Needed: the large wheel of a spur stage between a servo motor and the hollow input shaft of a robot's swing gearbox.
- Shaft: 130 mm, with a seat 26 mm long above a 150 mm shoulder. Its key is 18 mm wide and stands 4 mm out of the shaft.
- Pinion: module 3, 24 teeth, 20 degree pressure angle, 204 mm away. Its teeth run from 3 mm below the shoulder to 29 mm above it.
- The motor peaks at 100 Nm on the pinion, in both directions. The wheel turns at up to about 620 rpm.
- The arm reverses constantly, so the wheel may not work loose on its shaft, and the play between the teeth must stay small.
- It runs in semi-fluid grease.
- Quantity: 40 a year.

The centre distance sets the teeth: 2 × 204 / 3 = 136, less the pinion's 24, leaves 112. The wheel carries 100 × 112 / 24 = 467 Nm at peak, which is 2.8 kN at the teeth. Over a 26 mm face, with a Lewis factor of 0.44, the root sees about 81 MPa. That is low; constant reversing at speed makes wear the concern, so I use 16MnCr5, hobbed, case-hardened and ground.

The blank is a plain disc as wide as the seat. The pinion overlaps it by 3 mm on each side, so small errors in height do not shorten the contact.

The bore is 0.07 mm smaller than the shaft. Heated to 160 °C it opens by about 0.2 mm and drops on against the shoulder. The shrink fit stops the wheel rocking on its key when the drive reverses. The teeth are thinned by 0.15 mm for backlash, and the bore has a 0.8 mm lead-in at both ends.

The part in build123d (millimetres):

```python
"""Centre gear 1."""

import math
from collections import namedtuple
from build123d import *

LEAD = 0.8  # lead-in chamfer
Motor = namedtuple("Motor", "square corner circle screw flange pilot shaft shaft_length key key_rise stator brake brake_length encoder encoder_length socket")
LARGE = Motor(180, 115, 100, 12, 18, 114.3, 35, 79, 10, 3, 142, 140, 88, 110, 40, "stator")  # axis 1
SMALL = Motor(80, 52, 45, 6, 8, 70, 19, 45, 0, 0, 120, 76, 40, 70, 25, "encoder")  # axes 4 to 6, with a plain shaft
MOTOR_SHOULDER = 4
Gear = namedtuple("Gear", "module teeth width")
CENTRE_GEAR_1, PINION_1 = Gear(3, 112, 26), Gear(3, 24, 32)
CENTRE_GEAR_4, PINION_4 = Gear(2, 43, 20), Gear(2, 20, 27)
BACKLASH = 0.05  # in modules, off each wheel's teeth
SUN_1, SUN_1_KEY, SUN_4, SUN_4_KEY = 130, 18, 60, 10  # gear seats on the hollow input shafts
MOTOR_1_SEAT = 420
PINION_1_AT = 325


def polar(r, angle):
    return r * math.cos(math.radians(angle)), r * math.sin(math.radians(angle))


def shape(points, plane=Plane.XY):
    with BuildSketch(plane) as sketch:
        Polygon(*points, align=None)
    return sketch.sketch


def laid(face, plane):
    return plane * face


def turn(profile, frame=Plane.XY, mode=Mode.ADD):
    """Revolves (radius, height) about the frame's z axis."""
    revolve(shape(profile, Plane(frame.origin, frame.x_dir, -frame.y_dir)), Axis(frame.origin, frame.z_dir), mode=mode)


def disc(r, low, high, bore=0):
    return [(bore, low), (r, low), (r, high), (bore, high)]


def seat(r, mouth, floor):
    """The profile of a bore with a lead-in."""
    way = math.copysign(1, floor - mouth)
    return [(0, mouth), (r + LEAD, mouth), (r, mouth + way * LEAD), (r, floor), (0, floor)]


def broken(profile, corners, size=LEAD):
    """The profile with those corners chamfered."""
    points = []
    for k, p in enumerate(profile):
        if k in corners:
            points += [tuple(a + (b - a) * size / math.dist(p, q) for a, b in zip(p, q)) for q in (profile[k - 1], profile[(k + 1) % len(profile)])]
        else:
            points.append(p)
    return points


def push(face, plane, depth, mode=Mode.ADD, taper=0):
    """Extrudes a flat face from the plane along its normal."""
    extrude(laid(face, plane), amount=depth, dir=plane.z_dir, taper=taper, mode=mode)


def flat(points):
    turning = sum(a[0] * b[1] - a[1] * b[0] for a, b in zip(points, [*points[1:], points[0]]))
    return shape(points if turning > 0 else points[::-1])


PINION_1_RECESS = (24, MOTOR_1_SEAT - LARGE.shaft_length - 1 - PINION_1_AT)


def flank_angle(gear, r):
    """Half a tooth's angle at radius r, in degrees; the pressure angle is 20."""
    pitch = gear.module * gear.teeth / 2
    involute = lambda a: math.tan(a) - a
    return math.degrees((math.pi / 2 - BACKLASH) / gear.teeth + involute(math.radians(20)) - involute(math.acos(min(1, pitch * math.cos(math.radians(20)) / r))))


def tooth_flank(gear):
    """(radius, angle) from the root to the tip."""
    pitch = gear.module * gear.teeth / 2
    root, foot, tip = pitch - 1.25 * gear.module, max(pitch - 0.9 * gear.module, pitch * math.cos(math.radians(20))), pitch + gear.module
    fillet_points = [(root + rise * gear.module, flank_angle(gear, foot) + math.degrees(wider * gear.module / root)) for rise, wider in ((0, 0.2), (0.2, 0.03))]
    return [*fillet_points, *[(r, flank_angle(gear, r)) for r in (foot, pitch, tip)]]


def gear_outline(gear):
    step, (root, knee, foot, middle, tip) = 360 / gear.teeth, tooth_flank(gear)
    at = lambda point, side: polar(point[0], side * point[1])
    with BuildLine() as tooth:
        for side in (-1, 1):
            Polyline(at(root, side), at(knee, side), at(foot, side))
            ThreePointArc(at(foot, side), at(middle, side), at(tip, side))
        ThreePointArc(at(tip, -1), at(tip, 0), at(tip, 1))
        ThreePointArc(at(root, 1), polar(root[0], step / 2), polar(root[0], step - root[1]))
    return Face(Wire([edge.rotate(Axis.Z, k * step) for k in range(gear.teeth) for edge in tooth.edges()]))


def key_bar(width, reach, low, high, mode=Mode.ADD):
    """A key, or its way, on the +x side of the axis."""
    push(flat([(0, -width / 2), (reach, -width / 2), (reach, width / 2), (0, width / 2)]), Plane.XY.offset(low), high - low, mode)


Wheel = namedtuple("Wheel", "gear bore key keyway hub recess", defaults=(None,) * 4)
WHEELS = {"centre 1": Wheel(CENTRE_GEAR_1, SUN_1 - 0.07, SUN_1_KEY, SUN_1 / 2 + 4.4), "centre 4": Wheel(CENTRE_GEAR_4, SUN_4 - 0.05, SUN_4_KEY, SUN_4 / 2 + 3.3),
          "pinion 1": Wheel(PINION_1, LARGE.shaft - 0.03, LARGE.key, LARGE.shaft / 2 + LARGE.key_rise + 0.3, (30, MOTOR_1_SEAT - MOTOR_SHOULDER - PINION_1_AT), PINION_1_RECESS),
          "pinion 4": Wheel(PINION_4, SMALL.shaft - 0.02, hub=(17, SMALL.shaft_length + 1 - MOTOR_SHOULDER))}
wheel = WHEELS["centre 1"]

length, floor = wheel.hub[1] if wheel.hub else wheel.gear.width, wheel.recess[1] if wheel.recess else 0
with BuildPart() as part:
    push(gear_outline(wheel.gear), Plane.XY, wheel.gear.width)
    if wheel.hub:
        turn(broken(disc(wheel.hub[0], wheel.gear.width, length), [2]))
    if wheel.recess:
        turn(seat(wheel.recess[0], 0, floor), mode=Mode.SUBTRACT)
    turn(seat(wheel.bore / 2, floor, length), mode=Mode.SUBTRACT)
    turn(seat(wheel.bore / 2, length, length - 2), mode=Mode.SUBTRACT)
    if wheel.key:
        key_bar(wheel.key, wheel.keyway, 0, length, Mode.SUBTRACT)

result = part.part
```
